Each foot of a rolling robot senses the floor with a thin film under a soft rubber dome. This part backs the film.

Requirements, from the foot's axis and the top face of the core that it rests on:

- The film is 18 mm across and lies 3 mm above the core's face. Its 7 mm wide tail turns down 11 mm from the axis, and must not crease.
- The core has a recess of 14.4 mm diameter, 3 mm deep. On its floor stands a screw head, 6.6 mm across and 2.9 mm high, which the part must not touch.
- The dome's cavity is 26 mm across and holds everything down.
- The part lifts out by hand to reach the screw.
- One foot may carry the whole robot, 26 N.
- Sixty a year.

The film needs a flat, stiff face, and the screw below must stay reachable. So this is a loose disc, 24 mm across and 3 mm thick, with 1 mm to spare all round in the dome.

A 14 mm spigot, 1.5 mm deep, centres it in the core's recess with 0.2 mm of play a side. The spigot is hollowed to 8 mm across, and the hollow runs 0.5 mm up into the disc. That leaves 0.6 mm above the screw head and 2.5 mm of material behind the film.

On one side an 8 mm wide flat is cut 11 mm from the axis, and its top edge is rounded to 2 mm, so the tail bends over a radius instead of a corner.

Under 26 N the face sees about 0.1 MPa, so strength decides nothing. Sixty a year don't pay for a mould; the disc is printed in PA12 powder, sensor face down.

The part in build123d (millimetres):

```python
"""Backing disc. Lifts out with the contact sensor on it, to reach the foot's screw."""

from build123d import *

LEAD = 0.5
SCREW_BOSS_D = 8
CORE_D = 26
DISC_D, DISC_T, DISC_PILOT_D, DISC_PILOT_H = 24, 3, 14, 1.5  # backs the contact sensor over the foot's screw
TAIL_W = 7
TAIL_R = 11
TAIL_BEND = 2

with BuildPart() as disc:
    with BuildSketch(Plane.XZ):
        Polygon((0, DISC_T), (DISC_D / 2 - LEAD, DISC_T), (DISC_D / 2, DISC_T - LEAD), (DISC_D / 2, 0), (DISC_PILOT_D / 2, 0), (DISC_PILOT_D / 2, -DISC_PILOT_H),
                (SCREW_BOSS_D / 2, -DISC_PILOT_H), (SCREW_BOSS_D / 2, LEAD), (0, LEAD), align=None)
    revolve(axis=Axis.Z)
    with BuildSketch(Plane.XZ) as way:  # the tail bends down over a rounded edge
        with Locations((TAIL_R - 2 * TAIL_BEND, DISC_T)):
            Rectangle(CORE_D, CORE_D, align=(Align.MIN, Align.CENTER))
            Rectangle(2 * TAIL_BEND, CORE_D, align=(Align.MIN, Align.MAX), mode=Mode.SUBTRACT)
        fillet(way.vertices().sort_by_distance((TAIL_R, DISC_T))[0], TAIL_BEND)
    extrude(amount=TAIL_W / 2 + LEAD, both=True, mode=Mode.SUBTRACT)

result = disc.part
```
